When locking pliers are released, something must throw the moving jaw open and keep the linkage seated on its adjusting screw. We want a spring for this.

It runs from an eye in the jaw to a hook on the fixed handle. Taking the eye as datum, the hook is 77.6 mm rearward and 39.1 mm up with the jaws shut, a distance of 87 mm. With the jaw fully open on the 40 mm setting, the distance shrinks by 19 mm. The pull should be 15 to 50 N shut, and some must be left when open.

The eye is a 3.5 mm hole with a 2 mm land, countersunk both sides. The jaw is 7 mm thick, but both its faces are recessed from the eye to the edge, which leaves a web of 4.4 mm there for the spring's end to straddle. The edge lies about 7 mm along the spring's line. The handle's hook is 3 mm wide and 2.5 mm thick. Everything lies between cheeks 7.2 mm apart. Oil and some damp are to be expected; 200,000 a year.

An extension spring fits the straight line between eye and hook. The cheeks allow 7.2 mm, so the coil is 6.4 mm outside, in 0.8 mm spring wire.

With 36 turns the rate is 79,000 × 0.8⁴ / (8 × 5.6³ × 36) = 0.64 N/mm. It is stretched 32 mm with the jaws shut, which gives about 20 N. Open on the 40 mm setting it is still stretched 13 mm and pulls with 8 N. Fewer turns would be stiffer and lose their pull sooner as the jaw opens.

The front end is a straight leg, 20 mm long with its hook. The coil is wider than the jaw's 4.4 mm web and lies in the same plane, so without the leg it would run into the jaw's edge.

Both ends are round hooks bent to a 2.7 mm radius, well over the wire's own diameter. One threads through the countersunk eye and the other drops over the handle's hook. They are 4.8 mm wide inside, so the front one straddles the 4.4 mm web with 0.2 mm to spare on each side. The wire stays unplated and relies on oil.

CAD program (CadQuery, mm):

```python
"""Spring, drawn stretched as it hangs with the jaws shut. Along z from the handle's hook to the jaw's eye.

EYE, HOOK_ROOT and ANCHOR are places in the pliers: x rearward from the jaw tips, y up from the adjusting screw's axis."""

import math

import cadquery as cq

EYE = (68, -34.7)
EYE_D = 3.5
HOOK_ROOT = 137.7
WIRE, COIL_D, COILS, STRETCH = 0.8, 6.4, 36, 32
COIL_PITCH = WIRE + STRETCH / COILS  # it is wound close
LEG, RETURN_L, WIRE_BEND, LOOP_R = 20, 7, 1.6, 2.7
ANCHOR = (HOOK_ROOT + 7.9, 4.4)  # where it hangs on the handle's hook
SPRING_WAY = (cq.Vector(ANCHOR) - cq.Vector(EYE)).normalized()
SPRING_START = cq.Vector(EYE) + SPRING_WAY * ((EYE_D - WIRE) / 2 - 0.5)  # its round hook lies in the countersinks
SPRING_L = (cq.Vector(ANCHOR) - SPRING_START).Length


def rounded_path(points, radii):
    """Lines through the points, with an arc at each inner corner."""
    points = [cq.Vector(p) for p in points]
    edges, start = [], points[0]
    for before, corner, after, radius in zip(points, points[1:], points[2:], radii):
        a, b = (before - corner).normalized(), (after - corner).normalized()
        half = a.getAngle(b) / 2
        reach = radius / math.tan(half)
        arc_start, arc_end = corner + a * reach, corner + b * reach
        middle = corner + (a + b).normalized() * (radius / math.sin(half) - radius)
        edges.append(cq.Edge.makeLine(start, arc_start))
        edges.append(cq.Edge.makeThreePointArc(arc_start, middle, arc_end))
        start = arc_end
    edges.append(cq.Edge.makeLine(start, points[-1]))
    return edges


r, lead, length = (COIL_D - WIRE) / 2, WIRE_BEND + 0.8, COILS * COIL_PITCH
coil = cq.Wire.makeHelix(COIL_PITCH, length, r, center=cq.Vector(0, 0, SPRING_L - LEG - length)).Edges()[0]
coil_start, coil_end = coil.startPoint(), coil.endPoint()
coil_way = cq.Vector(0, 2 * math.pi * r, COIL_PITCH).normalized()  # the same at both ends, after whole turns

hook = rounded_path(
    [(-r, 0, LOOP_R + 1), (-r, 0, 0), (r, 0, 0), coil_start - coil_way * lead, coil_start],
    [LOOP_R, LOOP_R, WIRE_BEND],
)
eye = rounded_path(
    [coil_end, coil_end + coil_way * lead, (r, 0, SPRING_L), (-r, 0, SPRING_L), (-r, 0, SPRING_L - RETURN_L)],
    [WIRE_BEND, LOOP_R, LOOP_R],
)
wire = cq.Wire.assembleEdges(hook + [coil] + eye)

result = (
    cq.Workplane(cq.Plane(origin=(-r, 0, LOOP_R + 1), xDir=(1, 0, 0), normal=(0, 0, -1)))
    .circle(WIRE / 2)
    .sweep(wire, transition="transformed")
)
```
